- Job: the fixed plate from which a drone's camera gimbal hangs on six rubber balls.
- Datum: midway between the two front balls; x aft, y to either side.
- Balls at x = 0, y = ±12.5; x = 62, y = ±30; x = 91, y = ±30. Each is 17 across and buttons in by a neck 8 across and 1.5 long, behind a lip of 11.5.
- Six M3 posts come down from the airframe at x = 24 and 45, y = ±13, and at x = 127, y = ±15.
- A circuit board hangs above. Its screws, at x = 72.5 and 117.5, y = ±22.5, are turned from below with a 2 mm key while this plate is in place.
- Load: 0.55 kg hangs from the balls; 11 N at 2 g.
- Light, with no special tooling. 30 a year; carbon fibre can't be cut in the workshop.

The ball's neck fixes the thickness: 1.5 mm, so that the lip closes on the far side. A flat plate with holes is quickest routed from sheet, and phenolic laminate has about half the density of aluminium. At 11 N over six balls, a hole carries about 2 N on average.

The outline follows the balls. It is 42 mm wide at the front, 76 across the four rear balls, and 42 again at the last posts. It keeps 4 mm of material between the ball holes and the edge, and its corners are rounded by 6.

Ball holes are 8 mm and post holes 3.2, a close fit for M3. Two 4 mm holes at x = 72.5 let the key through to the board's front screws. At x = 117.5 the plate has already narrowed to 21 from the centre line, so the key passes outside it. There is a 24 mm square window between the rear balls.

The model, in FreeCAD:

```python
"""Upper damper plate.

x counts from the middle of the aircraft, 197 aft of the point midway between the two front balls.
"""

import FreeCAD as App
import Part
from FreeCAD import Vector

PLATE_HOLE = 3.2  # close fit for M3 in laminate
KEY_HOLE = 4  # lets a hexagon key through a plate
THIN_PLATE = 1.5
CORNER_R = 4
GIMBAL_POSTS = [(x, side * y) for x, y in ((-173, 13), (-152, 13), (-70, 15)) for side in (1, -1)]
DAMPERS = [(x, side * y) for x, y in ((-197, 12.5), (-135, 30), (-106, 30)) for side in (1, -1)]
DAMPER_HOLE = 8
UPPER_DAMPER_EDGE = [(-205, 21), (-165, 21), (-143, 38), (-98, 38), (-82, 21), (-64, 21)]
CONTROLLER_X = -102
CONTROLLER_PITCH = 45


def square(pitch):
    return [(sx * pitch / 2, sy * pitch / 2) for sx in (1, -1) for sy in (1, -1)]


def mirrored(half):
    return [*half, *[(x, -y) for x, y in reversed(half)]]


def round_corners(solid, radius):
    upright = [e for e in solid.Edges if e.BoundBox.ZLength > THIN_PLATE / 2]
    return solid.makeFillet(radius, upright)


def outline(points, radius):
    corners = [Vector(x, y, 0) for x, y in points]
    face = Part.Face(Part.makePolygon([*corners, corners[0]]))
    return round_corners(face.extrude(Vector(0, 0, THIN_PLATE)), radius)


def drills(points, diameter):
    return [Part.makeCylinder(diameter / 2, THIN_PLATE, Vector(x, y, 0)) for x, y in points]


CONTROLLER_POSTS = [(CONTROLLER_X + x, y) for x, y in square(CONTROLLER_PITCH)]


def damper_plate(edge, holes):
    plan = outline(mirrored(edge), 6)
    window_x = (DAMPERS[2][0] + DAMPERS[4][0]) / 2
    window = Part.makeBox(24, 24, THIN_PLATE, Vector(window_x - 12, -12, 0))
    cuts = [
        *drills(DAMPERS, DAMPER_HOLE),
        round_corners(window, 2 * CORNER_R),
        *drills(holes, PLATE_HOLE),
        *drills([(x, y) for x, y in CONTROLLER_POSTS if x < CONTROLLER_X], KEY_HOLE),
    ]
    return plan.cut(cuts)


result = damper_plate(UPPER_DAMPER_EDGE, GIMBAL_POSTS)
Part.show(result)
```
